Background: a robot's claw has two jaws that swing on parallel pivots, each turned by a worm wheel. This part is the jaw's gripping end. Distances run from the pivot towards the tip, and inwards to the claw's centre plane, 35 mm away.

- Two link plates, 19.05 mm apart, hold the part by M5 screws at 37 and 54 mm, 1 mm outwards.
- The wheel, of 27 mm radius, turns with the part between the same plates, which end at 62 mm.
- The gear case reaches 37 mm ahead of the pivot.
- The gripping face carries 3 mm of rubber from 85 to 140 mm; shut jaws meet near the tips.
- An 8 mm pad covers each flank, held by M3 screws at 98 and 122 mm (11 and 21 mm inwards). Width over both pads: 30 mm at most.
- Jaw torque 34 N m; half of 30 kg may also hang crosswise.
- Sixty a year.

The root must fill the gap between the links, while the front must leave room for pads. So the finger is milled from plate in two thicknesses: 19.05 mm at the root, and 12.7 mm from 77 mm onwards, past the links' ends. With pads it is 28.7 mm wide.

The root starts at 29 mm, 2 mm clear of the wheel. The inner side has a heel at 57 mm and, from 112 mm on, a straight face 31.9 mm from the pivot's line. With 3 mm of rubber, the two jaws meet with 0.1 mm left on each side.

Strength is ample in 6061. The jaw's torque puts 34 / 0.142 = 239 N on the tip, or 16 N m at the step. There the finger is about 25 mm deep, which gives 12 MPa. Half of 30 kg, 147 N, hung crosswise at the tip puts 9.6 N m on the 12.7 mm thickness there, which adds 14 MPa. Together that is 26 MPa, where 6061-T6 yields at about 240.

All threads go right through, so screws enter from both flanks and left and right jaws use the same part. It is anodised against wear and wet.

CAD program (build123d, mm):

```python
"""Finger. Its root is as thick as the wheel, and lies with it between the links.

The origin is the jaw's pivot, at half the thickness. X runs towards the tip and Y outwards, so inward distances are negative.
"""

import math
from collections import namedtuple
from build123d import *

FWD, AFT, LEFT, RIGHT, UP, DOWN = (Vector(v) for v in ((1, 0, 0), (-1, 0, 0), (0, 1, 0), (0, -1, 0), (0, 0, 1), (0, 0, -1)))
BOTH = (1, -1)
HALF = 12.7
THREE_QUARTER = 19.05
PITCH_BEARING = (12, 32, 10)
WormDrive = namedtuple("WormDrive", "module r half end bearing shaft flat")  # pitch radius, half its thread, half its length, bearing, motor shaft and its flat
GRIP_WORM = WormDrive(2, 11, 20, 30, PITCH_BEARING, 8, 3)
GRIP_TEETH = 24
GRIP_WHEEL_W = THREE_QUARTER
WHEEL_R = GRIP_WORM.module * GRIP_TEETH / 2
JAW_Y = WHEEL_R + GRIP_WORM.r
FINGER_SCREWS = [(37, 1), (54, 1)]
LINER_T = 3
FINGER_FACE, FINGER_STEP = [(80, -15), (112, LINER_T + 0.1 - JAW_Y)], 77  # beyond the step it is thinner, for the pads
FINGER = [(29, -9, 3), (44, -9, 5), (57, -28, 2), (*FINGER_FACE[0], 8), (*FINGER_FACE[1], 8), (142, FINGER_FACE[1][1], 2), (140, -24, 4), (120, -8, 30), (84, 7, 40), (57, 14, 30), (29, 12, 3)]
PAD_SCREWS = [(98, -11), (122, -21)]


def outline(corners, plane=Plane.XY):
    """A sketch through corners (x, y), or (x, y, radius) where they are rounded."""
    face = Face(Wire.make_polygon([c[:2] for c in corners]))
    for x, y, radius in (c for c in corners if len(c) > 2 and c[2]):
        face = face.fillet_2d(radius, [min(face.vertices(), key=lambda v: math.hypot(v.X - x, v.Y - y))])
    return plane * (face if face.normal_at().Z > 0 else -face)


def oblong(x0, x1, y0, y1, radius=0, plane=Plane.XY):
    return outline([(x0, y0, radius), (x1, y0, radius), (x1, y1, radius), (x0, y1, radius)], plane)


def block(x, y, z, radius=0, mode=Mode.ADD):
    """A box between the limits x, y and z, with rounded upright edges."""
    extrude(oblong(*sorted(x), *sorted(y), radius, Plane.XY.offset(min(z))), abs(z[1] - z[0]), mode=mode)


def boss(diameter, length, way, *spots, mode=Mode.ADD):
    """Cylinders that stand on the spots and point along way."""
    add([Solid.make_cylinder(diameter / 2, length, Plane(spot, z_dir=way)) for spot in spots], mode=mode)


def drill(diameter, depth, way, *spots):
    """Holes whose mouths lie at the spots and face along way."""
    boss(diameter, depth, -way, *spots, mode=Mode.SUBTRACT)


def at_z(z, points):
    return [(x, y, z) for x, y in points]


half = GRIP_WHEEL_W / 2
with BuildPart() as finger:
    extrude(outline(FINGER), half, both=True)
    for s in BOTH:
        block((FINGER_STEP, 2 * FINGER_STEP), (-JAW_Y, JAW_Y), (s * HALF / 2, s * half), mode=Mode.SUBTRACT)
    drill(5, 2 * half, UP, *at_z(half, FINGER_SCREWS))
    drill(3, HALF, UP, *at_z(HALF / 2, PAD_SCREWS))

result = finger.part
```
